If a lift's chain breaks, a reel at the top of the mast locks and its 4 mm wire rope catches the trolley. This part takes the rope's lower end.

- The trolley is a welded steel frame. Its upright plate, 8 mm thick, faces the rope.
- The rope hangs vertically, 48 mm in front of that plate, and ends in a shackle with a pin of just under 12 mm.
- The mast's side wall is 25 mm to one side of the rope. Its front wall is 95 mm beyond the rope.
- Guide rollers are fixed to the same plate 140 mm below and 180 mm above the rope's end.
- Loaded, the carriage weighs about 98 kg. Allow six times that when it is caught: 6 kN, upward.
- It can't be inspected in daily use.

The maker builds 200 lifts a year, with one of these in each.

A catch pulls upward, 48 mm away from the plate, so this is a short cantilever that has to work once without warning. At the plate the moment is 6 kN x 48 mm = 288 N m. I make the root 60 mm high in 8 mm plate. Its section modulus is 4,800 mm³ and the stress 60 MPa, about a quarter of S235's yield.

Toward the rope it tapers to 30 mm, with corners of 12 mm radius. Above the 12 mm hole there are still more than 12 mm of steel. Two shear planes of that length give about 30 MPa.

The lug stands edge-on to the pull, so the load runs in the plane of the plate, and its thickness takes up little of the gap to the side wall. It is laser-cut and welded to the trolley. A screwed lug could work loose where nobody looks.

The part in CadQuery (millimetres):

```python
"""Rope lug. Its hole is at x = 8, z = 0, on the rope's line; the face of the trolley's plate is at x = 56, and z points up."""

import cadquery as cq

ROPE = (8, 102)
CROSS_X = 56
TROLLEY_T = 8


def make_rope_lug():  # takes the fall arrester's rope
    return (
        cq.Workplane("XZ")
        .polyline([(ROPE[0] - 15, 15), (CROSS_X, 30), (CROSS_X, -30), (ROPE[0] - 15, -15)])
        .close()
        .moveTo(ROPE[0], 0)
        .circle(12 / 2)
        .extrude(TROLLEY_T / 2, both=True)
        .edges("|Y and <X")
        .fillet(12)
    )


result = make_rope_lug()
```
